- First gear of a toy car's wheel drive; it sits on the motor's shaft.
- Datum: the motor's front face. The shaft is 2 mm across, knurled, and stands out 9.5 mm. A boss 6 mm across surrounds it up to 1.6 mm.
- It drives an acetal gear of 30 teeth: module 0.5, pressure angle 20°, profile shift −0.3. The centre distance is 10.5 mm, and the gear's teeth lie from 2.4 to 4.9 mm.
- The motor is fitted with the pinion already on it, through a hole of 7.6 mm.
- 8,000 rpm running; 2.5 mN m at a stall, in both directions.
- Indoors, lightly greased, in a closed case.
- 400,000 a year.

A centre distance of 10.5 mm at module 0.5 makes 42 teeth in all, so the pinion has 12. That few would be undercut, so I shift the profile by +0.3, which also balances the gear's −0.3. The tip circle would then be 7.3 mm; I trim it to 7.15 mm, which leaves the tips 0.26 mm wide instead of 0.15 mm. It passes the 7.6 mm hole with 0.2 mm a side.

At a stall the teeth carry 2.5/3 = 0.8 N, which is little for acetal. It runs quietly with light grease and moulds to finished teeth.

The pinion is 3.1 mm long against the gear's 2.5 mm. With its outer end level with the gear, it starts 0.2 mm clear of the motor's boss and covers the whole tooth width. The bore is 1.97 mm for a press on the knurled shaft, with a 0.3 mm lead-in at one end to start it straight. Under the tooth roots 1.5 mm of wall remains to take the press.

The part in CadQuery (millimetres):

```python
"""Motor pinion. z = 0 is its inner end, 1.8 mm in front of the motor's face; z points away from the motor."""

import math
import cadquery as cq

PRESS = 0.03
PIN_D = 2
PRESSED_D = PIN_D - PRESS
LEAD_IN = 0.3


def polar(r, angle):
    return r * math.cos(math.radians(angle)), r * math.sin(math.radians(angle))


def bore(d, deep, lead=LEAD_IN):
    """A hole with a lead-in at its mouth."""
    rim = [(0, 0), (d / 2 + lead, 0), (d / 2, lead), (d / 2, deep), (0, deep)]
    return cq.Workplane("XZ").polyline(rim).close().revolve(360, (0, 0), (0, 1))


MODULE = 0.5
SHIFT = 0.3
BACKLASH = 0.12
DRIVE_PINION = 12
PINION_T = 3.1


def tip_radius(count, module, shift):
    return module * (count / 2 + min(1 + shift, 1.15))


def gear(count, shift, module=MODULE):
    """Involute teeth of 20 degrees, the first on +x."""
    pitch, alpha = module * count / 2, math.radians(20)
    base, root, tip = pitch * math.cos(alpha), pitch - (1.25 - shift) * module, tip_radius(count, module, shift)
    thick = module * (math.pi / 2 + 2 * shift * math.tan(alpha)) - BACKLASH / 2
    involute = lambda a: math.tan(a) - a
    half = lambda r: math.degrees(thick / 2 / pitch + involute(alpha) - involute(math.acos(min(base / r, 1))))
    step = 360 / count
    outline = cq.Workplane("XY").moveTo(*polar(root, -half(root)))
    for k in range(count):
        at = lambda r, side: polar(r, k * step + side * half(r))
        if k > 0:
            outline = outline.lineTo(*at(root, -1))
        outline = (
            outline.lineTo(*at(base, -1))
            .threePointArc(at((base + tip) / 2, -1), at(tip, -1))
            .lineTo(*at(tip, 1))
            .threePointArc(at((base + tip) / 2, 1), at(base, 1))
            .lineTo(*at(root, 1))
        )
    return outline.close()


result = gear(DRIVE_PINION, SHIFT).extrude(PINION_T).cut(bore(PRESSED_D, PINION_T))
```
